This is the first finger link of a test hand that wears a powered glove. Thirty a year.

Datum: the knuckle pin's axis, on the finger's centreline; x toward the tip, z toward the palm side.
- Knuckle: a fork with a 9.6 mm slot. The joint turns 70° and must stop at both ends.
- Next link: a tongue 9 mm wide, on a pin at x 32, z 5. It turns 90°, with stops.
- Pins: 2.5 × 14 mm, grooved in the middle to grip the tongue, free in the fork.
- Each joint has a torsion spring, 7.9 mm outside and under 7 mm wide, with 8 mm legs. The knuckle spring sits on your link; wound up, it is still 6 mm inside. The next joint's spring sits on the next tongue and rests one leg in your link.

The glove's finger takes a round core up to 20 mm and must slide over the bent joints. A line pulls along the palm side with 22 N. With the next joint at 90° it crosses straight from link to link, 12 mm from that joint's pin.

Springs, stops and pins have to fit inside a 20 mm finger. Sintered PA12 forms all of these pockets in one piece, 19.6 mm in diameter; only the pin holes are sized afterwards in a jig.

The knuckle end is a 9 mm tongue. Its hole grips the pin, and a 5.6 mm arbor centres the spring. A small ledge keeps the spring wound until the fork is pushed on, when a ramp in the fork lifts the leg off.

The far end is a fork with a 9.6 mm slot. At 90° the line presses the palm-side stop faces together, about 5.4 mm from the pin, with 22 × 12 / 5.4 = 49 N. The line itself holds 22 N of that, and the pin the other 27 N. Two cheeks, each 2.2 mm thick, carry that at about 2.5 MPa.

The stops cost no extra parts. Square faces at the back meet when the finger is straight; faces on the palm side, each mitred by half the joint's angle, meet when it is bent. A rounded fin behind the tongue carries the glove over the open back of the knuckle.

CAD program (CadQuery, mm):

```python
"""Long proximal phalanx."""

import math
import cadquery as cq

PROXIMAL_L = {"long": 32, "short": 28}
FLEXION = {"knuckle": 70, "middle joint": 90, "end joint": 50}
FINGER_R, GLOVE_T = 11, 1.2
BONE_R = FINGER_R - GLOVE_T
PIVOT_Z = {"knuckle": 0, "middle joint": 5, "end joint": 5}  # toward the palm side, where the glove's cushion rings need room to fold and the line has a real finger's lever
PIN_L = 14
PIN_SEAT_D = 2.45
PIN_RUN_D = 2.65
PIN_SPOT_D, LEAD_IN = 5, 0.4  # the pin is pressed flush with two spot faces, on which the punch stops
TONGUE_W, FORK_W, CHEEK_R, SOCKET_R = 9, 9.6, 4.2, 4.5
BACK_EDGE = 0.6  # the knit slides over it
FIN_DEPTH, FIN_ANGLE = 7, 45  # carries the glove over the back of the bent joint
ARBOR_D, POCKET_Y, LEG_SLOT_H, LEG_SLOT_W = 5.6, -2.7, 1.5, 2
TORSION_D = 7.9
TORSION_LEG = 8
LEG_FLOOR = -TORSION_D / 2
LEG_LEDGE, LEG_RAMP = 0.15, 1.5  # a ledge on the fin keeps the spring wound until a ramp in the fork lifts its leg off
PRINT_PLAY = 0.3


def bone(start, end):
    section = cq.Plane(origin=(start, 0, 0), xDir=(0, 0, -1), normal=(1, 0, 0))
    return cq.Workplane(section).circle(BONE_R).extrude(end - start)


def ray(angle, radius=3 * FINGER_R):
    """A point so many degrees from the palm side toward the tip, by default well outside the finger."""
    return radius * math.sin(math.radians(angle)), radius * math.cos(math.radians(angle))


def fin(side, radius, angle, half_width):
    return (
        side.moveTo(0, 0)
        .lineTo(0, -radius)
        .threePointArc(ray(angle / 2 - 180, radius), ray(angle - 180, radius))
        .close()
        .extrude(half_width, both=True)
    )


def back_groove(x):
    """The room that chamfers both edges across the back of a joint."""
    return (
        cq.Workplane("XY")
        .polyline([(x, BONE_R - BACK_EDGE), (x + 2 * BACK_EDGE, BONE_R + BACK_EDGE), (x - 2 * BACK_EDGE, BONE_R + BACK_EDGE)])
        .close()
        .revolve(180, (0, 0, 0), (-1, 0, 0))
    )


def fin_r(joint):
    return FIN_DEPTH + PIVOT_Z[joint]


def lead_in(radius, y, inward, outward, arc=360):
    """The room that chamfers a round edge about the pin, on the face at y. inward: the way into the piece along the pin; outward: 1 in a hole, -1 on a boss."""
    corner = [(y - inward * LEAD_IN / 4, radius + outward * 1.25 * LEAD_IN), (y + inward * 1.25 * LEAD_IN, radius - outward * LEAD_IN / 4)]
    return (
        cq.Workplane("YZ")
        .polyline([*corner, (corner[0][0], corner[1][1])])
        .close()
        .revolve(arc, (0, 0, 0), (1, 0, 0))
    )


def with_fork(blank, x, joint):
    """Forks the blank at x. Its square back stops the next phalanx when straight, its mitred palm side when bent."""
    pivot = (x, 0, PIVOT_Z[joint])
    side = cq.Workplane("XZ", origin=pivot)
    chamfers = [room for hand in (-1, 1) for room in (lead_in(PIN_RUN_D / 2, hand * PIN_L / 2, -hand, 1), lead_in(CHEEK_R, hand * FORK_W / 2, hand, -1, 180))]

    end_room = (
        side.polyline([(0, 0), ray(180), ray(90), ray(-FLEXION[joint] / 2)])
        .close()
        .extrude(FINGER_R, both=True)
    )
    end_room = end_room.cut(side.circle(CHEEK_R).extrude(FINGER_R, both=True))
    forked = blank.cut(end_room).cut(back_groove(x))

    socket = side.circle(SOCKET_R).extrude(FORK_W / 2, both=True)
    slot = fin(side, fin_r(joint) + PRINT_PLAY, FIN_ANGLE + 3, FORK_W / 2)
    forked = forked.cut(socket.union(slot))

    leg_slot = (
        side.workplane(offset=-FORK_W / 2)
        .polyline([
            (0, LEG_FLOOR + LEG_SLOT_H), (-TORSION_LEG - 1, LEG_FLOOR + LEG_SLOT_H), (-TORSION_LEG - 1, LEG_FLOOR), (1 - TORSION_LEG, LEG_FLOOR),
            (-SOCKET_R, LEG_FLOOR - LEG_RAMP), (0, LEG_FLOOR - LEG_RAMP),
        ])
        .close()
        .extrude(LEG_SLOT_W)
    )
    forked = forked.cut(leg_slot)

    for offset in (PIN_L / 2, -PIN_L / 2 - FINGER_R):
        forked = forked.cut(side.workplane(offset=offset).circle(PIN_SPOT_D / 2).extrude(FINGER_R))
    forked = forked.cut(side.circle(PIN_RUN_D / 2).extrude(FINGER_R, both=True))
    for room in chamfers:
        forked = forked.cut(room.translate(pivot))
    return forked


def with_tongue(blank, joint):
    """Gives the blank a tongue at the origin, with an arbor and a slot for the torsion spring."""
    pivot = (0, 0, PIVOT_Z[joint])
    side, reach = cq.Workplane("XZ", origin=pivot), fin_r(joint)
    chamfers = [lead_in(ARBOR_D / 2, TONGUE_W / 2, -1, -1), *(lead_in(PIN_SEAT_D / 2, hand * TONGUE_W / 2, -hand, 1) for hand in (-1, 1))]

    end_room = (
        side.polyline([(0, 0), ray(FLEXION[joint] / 2), ray(-90), ray(-135), ray(180)])
        .close()
        .extrude(FINGER_R, both=True)
    )
    end_room = end_room.cut(side.circle(CHEEK_R).extrude(FINGER_R, both=True))
    end_room = end_room.cut(fin(side, reach, FIN_ANGLE, FINGER_R))
    tongued = blank.cut(back_groove(0)).cut(end_room)

    for offset in (TONGUE_W / 2, -TONGUE_W / 2 - FINGER_R):  # room for the fork's cheeks
        cheek = side.workplane(offset=offset)
        room = cheek.circle(SOCKET_R).extrude(FINGER_R)
        room = room.union(cheek.moveTo(-reach / 2, 0).rect(reach, 3 * reach).extrude(FINGER_R))
        tongued = tongued.cut(room)

    floor = side.workplane(offset=-POCKET_Y)
    pocket = floor.circle(SOCKET_R).extrude(-2 * FINGER_R)
    pocket = pocket.union(floor.moveTo(0, LEG_FLOOR).rect(TORSION_LEG + 1, LEG_SLOT_H, centered=False).extrude(-2 * FINGER_R))
    pocket = pocket.union(floor.moveTo(-reach, LEG_FLOOR - LEG_LEDGE).rect(reach, SOCKET_R, centered=False).extrude(-2 * FINGER_R))
    pocket = pocket.cut(floor.circle(ARBOR_D / 2).extrude(-2 * FINGER_R))
    tongued = tongued.cut(pocket)

    tongued = tongued.cut(side.circle(PIN_SEAT_D / 2).extrude(FINGER_R, both=True))
    for room in chamfers:
        tongued = tongued.cut(room.translate(pivot))
    return tongued


length = PROXIMAL_L["long"]
root_joint = "knuckle"
tip_joint = "middle joint"

result = with_tongue(with_fork(bone(-fin_r(root_joint), length + SOCKET_R), length, tip_joint), root_joint)
```
